This wall closes the bow of a patrol robot's welded chassis. Heights are from its lower edge, widths from the middle.

- Side walls: 3 mm steel, 476 apart outside, 253 high, welded at the corners.
- Equipment shelf, welded on behind: underside at 94. A notch in its middle, 200 wide and 32 deep, leaves room behind the charging panel.
- Charging panel in front: 320 x 88, centred 74 up. Its M4 screws are at ±151, 38 up, and at 0 and ±151, 110 up. Screw heads and cable lugs on its back lie within ±70, from 50 to 98.
- Service cover: M4 screws at ±73, 237 up, and at ±73 and ±176, 129 up. Behind it a loaded tray, 356 wide, must come out between 138 and 193.
- Two bumper arms: M6 at ±223, 62 and 106 up. Driving against a wall brings 1,070 N through them.
- Two filter mats, 50 x 64, stuck on inside at ±184, 61 up.
- A sensor lead in a 10 mm grommet at 190 on the robot's left (+x), 20 up.

We build 40 a year, for outdoor use.

Everything here lies in one plane, so the wall is a flat blank of 3 mm S235, laser-cut with all its openings and powder coated with the welded chassis. It matches the side walls in steel and thickness. I make it 470 wide, 3 short at each side, so that it meets the side walls edge to edge and leaves an open groove for the weld.

The tray's opening is 372 x 90, from 137 to 227: 8 to spare at each side, and 34 above. A 170 x 56 window clears the charging panel's lugs and screw heads. The vents are 40 x 54, which leaves the mats at least 3 of rim to stick to.

Threads in 3 mm sheet would be short, so the screws get clinch nuts: 5.4 holes for M4 and 8.7 for M6. The bumper's nuts sit 12 from the wall's edge, so its push goes almost straight into the side walls instead of bending the middle.

The model, in build123d:

```python
"""Front wall."""

import math
from build123d import *

def grid(xs, ys):
    return [(x, y) for y in ys for x in xs]


def pair(half, middle=0):
    return middle - half, middle + half


LEFT = 1
RIGHT = -1
PLATE = 3
CLINCH_HOLE = {4: 5.4, 5: 6.4, 6: 8.7}
CHASSIS_X = 238
CHASSIS_Y = 410
CHASSIS_H = 253
OVERHANG = 40
TAIL_KNEE = 80
TAIL_Y = CHASSIS_Y + OVERHANG
VENTS, VENT_SIZE = grid(pair(184), [63]), (40, 54)
PANEL_Z = 74
PANEL_SCREWS = grid(pair(151), [-36]) + grid((-151, 0, 151), [36])
BUMPER_BOLTS = [(223, 62), (223, 106)]
EDGE_LEAD_X = 190
GROMMET_HOLE, BOW_GROMMET = 10, (EDGE_LEAD_X, 20)
SERVICE_Z = 187
SERVICE_SCREWS = grid(pair(73), [50]) + grid(pair(73) + pair(176), [-58])
SERVICE_OPENING = (372, 90)
SERVICE_OPENING_AT = (0, -5)
X = Vector(1, 0, 0)
Y = Vector(0, 1, 0)
CUT = Mode.SUBTRACT


def boss(d, start, end, spots=((0, 0),), plane=Plane.XY, mode=Mode.ADD):
    with BuildSketch(plane.offset(start)) as rounds:
        with Locations(*spots):
            Circle(d / 2)
    extrude(rounds.sketch, end - start, mode=mode)


def holes(d, start, end, spots=((0, 0),), plane=Plane.XY):
    boss(d, start, end, spots, plane, CUT)


def pad(size, corner, start, end, spots=((0, 0),), plane=Plane.XY, mode=Mode.ADD):
    """Rounded rectangles; a corner of half the shorter side gives a slot."""
    with BuildSketch(plane.offset(start)) as pads:
        with Locations(*spots):
            if corner >= min(size) / 2:
                SlotOverall(max(size), min(size), rotation=90 * (size[1] > size[0]))
            elif corner:
                RectangleRounded(*size, corner)
            else:
                Rectangle(*size)
    extrude(pads.sketch, end - start, mode=mode)


def window(size, corner, start, end, spots=((0, 0),), plane=Plane.XY):
    pad(size, corner, start, end, spots, plane, CUT)


def shifted(spots, *middles):
    return [(x + dx, y + dy) for dx, dy in middles for x, y in spots]


def handed(corners, side):
    return [(side * x, *rest) for x, *rest in corners]


def both_sides(corners):
    return corners + handed(corners, RIGHT)[::-1]


def rims(corners):
    """Each edge of a flat panel: its start, direction and length, and the way from it into the panel."""
    points = [Vector(corner) for corner in corners]
    edges = list(zip(points, points[1:] + points[:1]))
    normal = sum((a.cross(b) for a, b in edges), Vector()).normalized()
    return [(a, (b - a).normalized(), (b - a).length, normal.cross(b - a).normalized()) for a, b in edges]


def meeting(panel, other):
    """The edge of a panel that another one meets: a plane with x along it and y into the panel, the edge's length,
    the stretch that they share, and the way into the other panel."""
    for start, along, length, into in rims(panel):
        for first, way, reach, onward in rims(other):
            if along.cross(way).length < 1e-6 and along.cross(first - start).length < 1e-4:
                low, high = sorted((first + way * s - start).dot(along) for s in (0, reach))
                if min(high, length) - max(low, 0) > 1:
                    return Plane(start, along, along.cross(into)), length, (max(low, 0), min(high, length)), onward
    return None


def strip(edge, low, high, depth):
    return Face(Wire.make_polygon([edge.from_local_coords(p) for p in ((low, -1), (high, -1), (high, depth), (low, depth))]))


def fold(t, inward, panels, welded_to=()):
    """Sheet of thickness t, which lies inward of the first panel. Each further panel is bent, at an inside radius
    of t, off the first earlier one that it meets. Other edges that meet are cut back to open corner seams."""
    faces = [Face(Wire.make_polygon(panel)) for panel in panels]
    normal = faces[0].normal_at()
    metal, bends = [normal * math.copysign(1, normal.dot(inward))], {}
    for child in range(1, len(panels)):
        parent = next(k for k in range(child) if meeting(panels[k], panels[child]))
        edge, _, _, onward = meeting(panels[parent], panels[child])
        turn = math.copysign(1, onward.dot(metal[parent]))
        metal.append((edge.y_dir - onward * edge.y_dir.dot(onward)).normalized() * turn)
        radius, angle = 2 * t if turn > 0 else -t, 180 - edge.y_dir.get_angle(onward)
        bends[parent, child] = radius, angle, abs(radius) * math.tan(math.radians(angle / 2))
    for k, panel in enumerate(panels):
        whole = faces[k]
        for j, other in enumerate([*panels, *(p for p in welded_to if p not in panels)]):
            if j == k or not (met := meeting(panel, other)):
                continue
            edge, length, (low, high), onward = met
            if bend := bends.get((min(j, k), max(j, k))):
                setback, relief = bend[2], max(t, 1.2 * bend[2])
                faces[k] -= strip(edge, low - relief, high + relief, setback)
                for end, way in ((low, -1), (high, 1)):
                    if whole.is_inside(edge.from_local_coords((end + way * (relief + 1), setback / 2))):
                        faces[k] -= strip(edge, end, end + way * relief, setback + t)
            elif onward.dot(metal[k]) > 0:
                setback = t / math.tan(math.radians(edge.y_dir.get_angle(onward) / 2)) + (0.2 if j < len(panels) else 0)
                faces[k] -= strip(edge, -t, length + t, setback)
    for face, way in zip(faces, metal):
        extrude(face, t, dir=way)
    for (parent, child), (radius, angle, setback) in bends.items():
        edge, _, _, onward = meeting(panels[parent], panels[child])
        spans = []
        for face, into in ((faces[parent], edge.y_dir), (faces[child], onward)):
            offsets = [Vector(v) - edge.origin for v in face.vertices()]
            spans.append([p.dot(edge.x_dir) for p in offsets if abs(p.dot(into) - setback) < 1e-4])
        a, b = (edge.from_local_coords((s, setback)) for s in (max(map(min, spans)), min(map(max, spans))))
        root = Face(Wire.make_polygon([a, b, b + metal[parent] * t, a + metal[parent] * t]))
        revolve(root, Axis(a + metal[parent] * radius, onward.cross(edge.y_dir)), angle)


TAIL_LINE = [(CHASSIS_X, CHASSIS_Y, 0), (CHASSIS_X, TAIL_Y, TAIL_KNEE), (CHASSIS_X, TAIL_Y, CHASSIS_H)]
BOW_LINE = [(CHASSIS_X, -CHASSIS_Y, CHASSIS_H), (CHASSIS_X, -CHASSIS_Y, 0)]
SIDE_WALLS = {side: handed(TAIL_LINE + BOW_LINE, side) for side in (LEFT, RIGHT)}
FRONT_WALL = [both_sides(BOW_LINE)]
BOW = Plane((0, -CHASSIS_Y, 0), X, -Y)
BOW_NUTS = shifted(PANEL_SCREWS, (0, PANEL_Z)) + shifted(SERVICE_SCREWS, (0, SERVICE_Z))

with BuildPart() as wall:
    fold(PLATE, Y, FRONT_WALL, SIDE_WALLS.values())
    window(VENT_SIZE, 3, -PLATE, 0, VENTS, BOW)
    window((170, 56), 6, -PLATE, 0, [(0, PANEL_Z)], BOW)
    window(SERVICE_OPENING, 8, -PLATE, 0, shifted([SERVICE_OPENING_AT], (0, SERVICE_Z)), BOW)
    holes(CLINCH_HOLE[4], -PLATE, 0, BOW_NUTS, BOW)
    holes(CLINCH_HOLE[6], -PLATE, 0, both_sides(BUMPER_BOLTS), BOW)
    holes(GROMMET_HOLE, -PLATE, 0, [BOW_GROMMET], BOW)

result = wall.part
```
